As a spray drone's pump empties the tank at 3 L/min, air must enter through the filler cap while no liquid gets out; this piece holds the valve that does it, and can be pulled out for cleaning without being lost. The cap's flat top is 2.5 mm thick, with a 10 mm hole for the valve holder and a 4 mm hole 22 mm from it towards the cap's middle; on the other side the flat ends 16 mm from the large hole's centre. The valve is a bought silicone duckbill with a flange 6.3 mm across and 0.8 mm thick, a 4.7 mm body and 7.6 mm length. It meets pesticide and fertiliser, and 400 are needed a year.

Silicone stretches enough for one moulding to be stopper, tether and anchor. The stopper's shank is 10.6 mm in the 10 mm hole, and a barb 11.6 mm across snaps in under the panel. The small stud does the same in its 4 mm hole and stays there.

A 6 mm hollow grips the valve's 6.3 mm flange. A 2.5 mm hole above it lets air in: 3 L/min through 4.9 mm² is about 10 m/s, which costs 1 to 2 mbar. The valve's own resistance remains to be tested.

The stopper's head is 23 mm across and 2 mm thick, with a small tab for the fingers that ends 15 mm from the centre, still on the flat.

The barb needs some 5 mm of lift to come out. The tether therefore rises in a bow 8 mm high, which holds about 9 mm of spare length. The bow is open underneath and its edges lean 4 degrees, so the mould's halves can shut on that slope.

The model, in build123d:

```python
"""Vent plug. A stopper that holds the vent valve, on a tether whose stud stays in the cap. Z = 0 lies on the cap."""

from build123d import *

LEAD = 0.5  # height of each barb's straight rim, below which it tapers
CAP_WALL = 2.5
VENT_HOLE = 10
TETHER_L = 22
TETHER_HOLE = 4
PLUG_D, PLUG_T, TETHER_W = 23, 2, 7
BOW_X, BOW_H, BOW_W, BOW_T = 15, 8, 10, 1.5  # the tether rises in a bow, open underneath so that it leaves the mould
BOW_DRAFT = 4  # the bow's edges lean, and the mould's halves shut on that slope beneath it
PLUG_GRIP, STUD_GRIP, PLUG_BARB, PLUG_HOLLOW, BREATHER_D = 0.3, 0.2, 0.5, 6, 2.5


def facing(point, way):
    """A place whose Z points that way."""
    return Location(Plane(point, z_dir=way))


def outline(plane, points, inset=0, radius=0):
    """A polygon on a plane, drawn in by inset and with round corners."""
    with BuildSketch(plane) as sketch:
        Polygon(*points, align=None)
        if inset:
            offset(amount=-inset, kind=Kind.INTERSECTION)
        if radius:
            fillet(sketch.vertices(), radius)
    return sketch.sketch


def turned(points, axis=Axis.Z):
    """The solid that a profile of (radius, length) points sweeps about X, Y or Z."""
    plane = Plane.YX if axis == Axis.X else Plane.XY if axis == Axis.Y else Plane.XZ
    with BuildPart() as part:
        revolve(outline(plane, points), axis)
    return part.part


def holes(places, way, diameter, depth, point=False):
    """Holes that start at the places and run that way; they end flat, or in a drill's point if point is set."""
    r = diameter / 2
    tool = turned([(0, 0), (r, 0), (r, depth), (0, depth + 0.6 * r * point)])
    return [facing(place, way) * tool for place in places]


def tether_bow(inset=0):
    """The bow as a solid, drawn in by inset."""
    with BuildPart() as bow:
        with BuildSketch(Plane.XZ):
            with Locations((BOW_X, 0)):
                SlotOverall(2 * (BOW_H - inset), BOW_W - 2 * inset, rotation=90)
        extrude(amount=TETHER_W, both=True)
        with BuildSketch(Plane.YZ.offset(BOW_X)):
            Trapezoid(TETHER_W, 2 * BOW_H, 90 - BOW_DRAFT, align=(Align.CENTER, Align.MIN))
        extrude(amount=BOW_W, both=True, mode=Mode.INTERSECT)
    return bow.part


with BuildPart() as plug:
    with BuildSketch():
        Circle(PLUG_D / 2)
        with Locations((TETHER_L / 2 + 1, 0)):
            RectangleRounded(TETHER_L + TETHER_W, TETHER_W, 2)
        with Locations((BOW_X, 0)):
            Rectangle(BOW_W - 2 * BOW_T, TETHER_W, mode=Mode.SUBTRACT)
        with Locations((-PLUG_D / 2, 0)):
            Circle(TETHER_W / 2)
    extrude(amount=PLUG_T)
    add(tether_bow())
    add(tether_bow(BOW_T), mode=Mode.SUBTRACT)
    for x, r in ((0, VENT_HOLE / 2 + PLUG_GRIP), (TETHER_L, TETHER_HOLE / 2 + STUD_GRIP)):
        with Locations((x, 0, 0)):
            add(turned([(0, 0), (r, 0), (r, -CAP_WALL), (r + PLUG_BARB, -CAP_WALL), (r + PLUG_BARB, -CAP_WALL - LEAD),
                        (r - 0.6, -CAP_WALL - 2.5), (0, -CAP_WALL - 2.5)]))
    add(holes([(0, 0, PLUG_T)], (0, 0, -1), BREATHER_D, 2 * PLUG_T), mode=Mode.SUBTRACT)
    add(holes([(0, 0, 0)], (0, 0, -1), PLUG_HOLLOW, 3 * CAP_WALL), mode=Mode.SUBTRACT)

result = plug.part
```
